A wall fan needs a guard on its room side that comes off for washing. Datum: fan axis and panel face; depth counts back from the face.

1. It sits in a round rebate, 354 mm across at the face and 353.6 mm at its shelf. The shelf is at depth 10 and runs inward to radius 170.
2. On the four diagonals the rebate has windows 14 mm wide. Behind each is a catch with its inner face at radius 176.9 and its back edge at depth 18.
3. Blades turn from depth 23 on, out to radius 143. A nut on the axis reaches forward to depth 19.
4. No gap may pass a 12 mm rod. The fan hangs 2.3 m up.
5. It goes on and off by hand, without tools, at 70 N or less.
6. Air passes at 800 m³/h or more; kitchen grease and washing-up water.
7. 50,000 a year.

The guard must stop a 12 mm rod yet let the air through, so it has 27 thin upright bars: 2.4 mm wide, 10 mm deep, at 12.8 mm pitch. The gaps are 10.4 mm in front and 10.75 mm behind, since the bars taper for the mould. A cross rib halves their span and swells into a badge. The bars still bend sideways easily, so the guard relies on its height above the floor.

It is moulded in ABS, with its fastening in the same piece. Four hooks, 12 mm wide and 1.8 mm thick, reach through the windows. Each bends 1.2 mm over about 16 mm: a strain of 1.5 × 1.8 × 1.2 / 16² = 1.3%. At half that length it would be 5%, too much for ABS.

The upper barbs have square backs. The lower ones are ramped, so a pull at the bottom frees them first. The release force needs a test.

The part in FreeCAD (millimetres):

```python
"""Grille."""

import math

import FreeCAD as App
import Part
from FreeCAD import Vector

WALL = 2.5
THIN = 2
DRAFT = 1
REBATE = 10
RING_R, RING_W = 176.6, 6
BARS, BAR_PITCH, BAR_W = 27, 12.8, 2.4
CROSS_W, BADGE_L, BADGE_W = 5, 112, 26
BAR_H, PROUD = REBATE, 1
HOOKS = {45: 0, 135: 0, 225: 0.9, 315: 0.9}  # angle: rise of the barb's back; the upper pair is square, the lower lets go
HOOK_W, HOOK_T, BARB, CATCH_R, CATCH = 12, 1.8, 1.2, 176.9, 18

ORIGIN, Z_AXIS = Vector(0, 0, 0), Vector(0, 0, 1)


def block(width, length, depth, points=((0, 0),)):
    """Rectangles at z = 0, drawn downwards and narrowing on the way."""
    x, y = width / 2, length / 2
    inset = depth * math.tan(math.radians(DRAFT))
    # A wedge narrows along y, so it is turned to point down
    wedge = Part.makeWedge(-x, 0, -y, -y + inset, -x + inset, x, depth, y, y - inset, x - inset)
    wedge.rotate(ORIGIN, Vector(1, 0, 0), -90)
    return Part.makeCompound([wedge.translated(Vector(px, py, 0)) for px, py in points])


def turned(*points):
    """A body of revolution about z through (radius, z) points."""
    # Drawn on the -x side, which keeps the seam away from the hooks
    profile = [Vector(-r, 0, z) for r, z in points]
    face = Part.Face(Part.makePolygon(profile + profile[:1]))
    return face.revolve(ORIGIN, Z_AXIS, 360)


def hook_face(rise):
    """Radius and z along a hook's outer face, from its root to the barb's crest."""
    return (RING_R, -THIN), (CATCH_R - 0.1, -CATCH - 0.1), (CATCH_R + BARB, -CATCH - 0.1 - rise)


inner = RING_R - RING_W
bar_points = [((i - (BARS - 1) / 2) * BAR_PITCH, 0) for i in range(BARS)]
grille = (
    block(BAR_W, 2 * RING_R, BAR_H, bar_points)
    .fuse(block(2 * RING_R, BAR_W, BAR_H))
    .common(Part.makeCylinder(inner + 1, 4 * BAR_H, Vector(0, 0, -2 * BAR_H)))
    .fuse(turned((inner, 0), (RING_R, 0), (RING_R, -THIN), (inner + WALL, -THIN), (inner + WALL - 0.2, -REBATE), (inner + 0.2, -REBATE)))
)

# Cross rib that swells into the badge
swell = [
    Vector(-BADGE_L / 2, CROSS_W / 2, -1),
    Vector(-0.3 * BADGE_L, 0.3 * BADGE_W, -1),
    Vector(0, BADGE_W / 2, -1),
    Vector(0.3 * BADGE_L, 0.3 * BADGE_W, -1),
    Vector(BADGE_L / 2, CROSS_W / 2, -1),
]
spline = Part.BSplineCurve()
spline.interpolate(Points=swell, InitialTangent=Vector(1, 0, 0), FinalTangent=Vector(1, 0, 0))
left = Vector(-(inner + 1), CROSS_W / 2, -1)
right = Vector(inner + 1, CROSS_W / 2, -1)
side = [Part.makeLine(left, swell[0]), spline.toShape(), Part.makeLine(swell[-1], right)]
edges = side + [edge.mirror(ORIGIN, Vector(0, 1, 0)) for edge in side]
for end in (left, right):
    edges.append(Part.makeLine(end, Vector(end.x, -end.y, end.z)))
outline = Part.Wire(Part.sortEdges(edges)[0])
rib = Part.Face(outline).extrude(Vector(0, 0, 1 + PROUD))
top = max(rib.Faces, key=lambda face: face.CenterOfMass.z)
rib = rib.makeFillet(0.6, top.Edges)
grille = grille.fuse(rib)

# Snap hooks with a shallow lead-in, which also centre the ring
for angle, rise in HOOKS.items():
    tip = -CATCH - 6
    hook = turned(*hook_face(rise), (CATCH_R + BARB, -CATCH - 1.5), (RING_R - 0.3, tip), (RING_R - HOOK_T + 0.5, tip), (RING_R - HOOK_T, -THIN))
    hook = hook.common(block(10, HOOK_W, -tip, [(RING_R, 0)]))
    grille = grille.fuse(hook.rotated(ORIGIN, Z_AXIS, angle))

result = grille.removeSplitter()
Part.show(result)
```
